Front control panel for a six-burner gas range, 1,000 a year. Datum: centreline, the side panels' front edges, and the seat under the cupboard roof.

Above, the worktop's folded edge is 196.8 mm up and reaches from 55 to 85 mm forward, with screw holes 64 mm forward. Below, M4 nuts in the roof are 16 mm forward. Both rows lie at 0 and ±460 mm. A 0.8 mm cheek is welded on each end of the panel, flush with the side panels' outer faces, which are 1,196 mm apart.

Six 8 mm tap spindles stand at ±49, ±403 and ±501 mm. They rise forwards at 28 degrees, with tips 80 mm forward and 108 mm up. Their 70 mm knobs need a face square to the spindle, 25 mm behind its tip. The taps take the cook's push.

The panel must come off straight forwards with the spindles in place. In each pair the left knob works the rear burner, and the cook must see that after years of scrubbing.

The spindles' angle sets the main face, which leans back 28 degrees and is 105 mm long. A short facet above it runs up to the worktop and another below it runs back to the roof, so one folded sheet of 0.8 mm stainless 430 closes the whole front. It stays behind the worktop's edge.

Taking it off sets the hole size. Pulled level over 25 mm of sloping spindle, the sheet shifts 25 × tan 28° = 13 mm across it. A 40 mm hole leaves 16 mm beside an 8 mm spindle, so it clears.

The top flange points forwards under the worktop's edge and the bottom one backwards under the roof. All six screws can then be driven from below, the upper three with the knobs pulled off and a short driver, since the face slopes out beneath them. Their holes are 6 mm, to take up tolerance.

Diamonds above the knobs, with one half outlined as a closed triangle, point to the rear or front burner. They are engraved 0.3 mm deep, so scrubbing does not remove them. But the worktop's edge hangs 49 mm in front of them and 60 mm above, so a cook whose eyes are 835 mm above them sees them only from over 0.6 m in front of the worktop, not with a hand on the knob. So each knob has a second diamond, engraved alike, 90 mm down the main face and 60 mm to the side of the spindle, away from its pair. There the worktop's edge is only 15 mm in front and 123 mm above, and the same cook sees the whole diamond from 0.14 m in front of the worktop, close enough to reach the knob. It lies 23 mm clear of the knob's rim.

The part in CadQuery (millimetres):

```python
"""Fascia.

x = 0 is the centreline, y points to the back and z = 0 is the floor. The brief's datum lies at
y = -265, z = 628.2, the underside of the roof nuts' heads.
"""

from math import cos, radians, sin
import cadquery as cq

WIDTH = 1200
TOP = 875
EDGE = 50
FRONT = -265
ROOF = 629
T = 0.8
SIDE_X = WIDTH / 2 - 2
INNER_X = SIDE_X - T
FLOAT = 6
RIVET_NUT_HEAD = 0.8
SLOPE, FACET, KNOB_DOWN, MARK_DOWN = 28, 105, 64, 18
BROW, CREASE, CHIN = (-312, TOP - EDGE - T), (-293, 781), (-316, ROOF - RIVET_NUT_HEAD - T)
FASCIA_SCREWS, BROW_SCREWS = ([(x, y) for x in (-460, 0, 460)] for y in (-281, -329))
BROW_FLANGE = 26
KNOB_PAIRS, KNOB_PITCH, MARK = 452, 98, (8, 10)
LOW_MARK_DOWN, LOW_MARK_ASIDE = 90, 60  # a second diamond for each knob, where the worktop's edge doesn't hide it
SPINDLE_HOLE = 40  # lets the fascia slide off over the spindles; a grommet shuts it
COLUMN, ROW_FRONT, ROW_REAR = 405, -180, 124
LARGE = dict(name="Large", kw=6, d=110, hub=36, key=26, ports=56, throat=20, jet=1.85, bypass=0.95)  # on natural gas at 20 mbar; 1.5 kW at low
SMALL = dict(name="Small", kw=3.5, d=100, hub=26, key=20, ports=40, throat=17, jet=1.4, bypass=0.75)  # 0.95 kW at low
KNOB_X = [pair + s * KNOB_PITCH / 2 for pair in (-KNOB_PAIRS, 0, KNOB_PAIRS) for s in (-1, 1)]
CELLS = [(x, y) for x in (-COLUMN, 0, COLUMN) for y in (ROW_REAR, ROW_FRONT)]  # the left knob of each pair works the rear burner
BURNERS = [(knob, *cell, size) for knob, cell, size in zip(KNOB_X, CELLS, (LARGE, SMALL, SMALL, LARGE, SMALL, LARGE))]


def facet(down, x=0):
    """The plane of the knob facet, so far down from its crease; z points to the cook."""
    s, c = sin(radians(SLOPE)), cos(radians(SLOPE))
    return cq.Plane(origin=(x, CREASE[0] - down * s, CREASE[1] - down * c), xDir=(1, 0, 0), normal=(0, -c, s))


PROFILE = [BROW, CREASE, (facet(FACET).origin.y, facet(FACET).origin.z), CHIN]


def folded(points, t):
    """The section of a folded sheet that lies to the left of the line through the points."""
    p = [cq.Vector(*q) for q in points]
    ways = [(b - a).normalized() for a, b in zip(p, p[1:])]
    radii = [2 * t if u.cross(v).z > 0 else t for u, v in zip(ways, ways[1:])]
    left = [cq.Vector(-u.y, u.x) for u in ways]
    far = [q + (m + n) * (t / (1 + m.dot(n))) for q, m, n in zip(p, left[:1] + left, left + left[-1:])]
    back = [u * -1 for u in reversed(ways)]
    section = cq.Workplane("YZ").moveTo(far[0].x, far[0].y)
    for line, bends, run in ((p, radii, ways), (far[::-1], [3 * t - r for r in reversed(radii)], back)):
        section = section.lineTo(line[0].x, line[0].y)
        for corner, r, u, v in zip(line[1:], bends, run, run[1:]):
            setback = r * (u - v).Length / (u + v).Length
            start, end = corner - u * setback, corner + v * setback
            section = section.lineTo(start.x, start.y).tangentArcPoint((end.x, end.y), relative=False)
        section = section.lineTo(line[-1].x, line[-1].y)
    return section.close()


fascia = folded([(BROW[0] - BROW_FLANGE, BROW[1]), *PROFILE, (FRONT - T, CHIN[1])], T).extrude(INNER_X, both=True)

fascia = fascia.cut(
    cq.Workplane(facet(KNOB_DOWN)).pushPoints([(x, 0) for x in KNOB_X]).circle(SPINDLE_HOLE / 2).extrude(-2 * T)
)
for screws, z in ((FASCIA_SCREWS, CHIN[1]), (BROW_SCREWS, BROW[1])):
    fascia = fascia.cut(
        cq.Workplane("XY", origin=(0, 0, z)).pushPoints(screws).circle(FLOAT / 2).extrude(2 * T, both=True)
    )

w, h = MARK  # index diamonds, whose closed half points to the rear or the front burner
closed_half = [(-w, 0), (w, 0), (0, h)]
open_half = [(-w, -0.8), (0, -h - 0.8), (w, -0.8), (w - 0.8, -0.8), (0, 0.2 - h), (0.8 - w, -0.8)]
mark = (
    cq.Workplane("XY")
    .polyline(closed_half)
    .close()
    .extrude(-0.3)
    .cut(cq.Workplane("XY").polyline(closed_half).close().offset2D(-0.6, "intersection").extrude(-0.3))
    .union(cq.Workplane("XY").polyline(open_half).close().extrude(-0.3))
)
for x, _, y, _ in BURNERS:
    turn = cq.Location((0, 0, 0), (0, 0, 1), 0 if y == ROW_REAR else 180)
    aside = -LOW_MARK_ASIDE if y == ROW_REAR else LOW_MARK_ASIDE  # away from the other knob of the pair
    for place in (facet(MARK_DOWN, x), facet(LOW_MARK_DOWN, x + aside)):
        fascia = fascia.cut(cq.Workplane(obj=mark.val().moved(place.location * turn)))

result = fascia
```
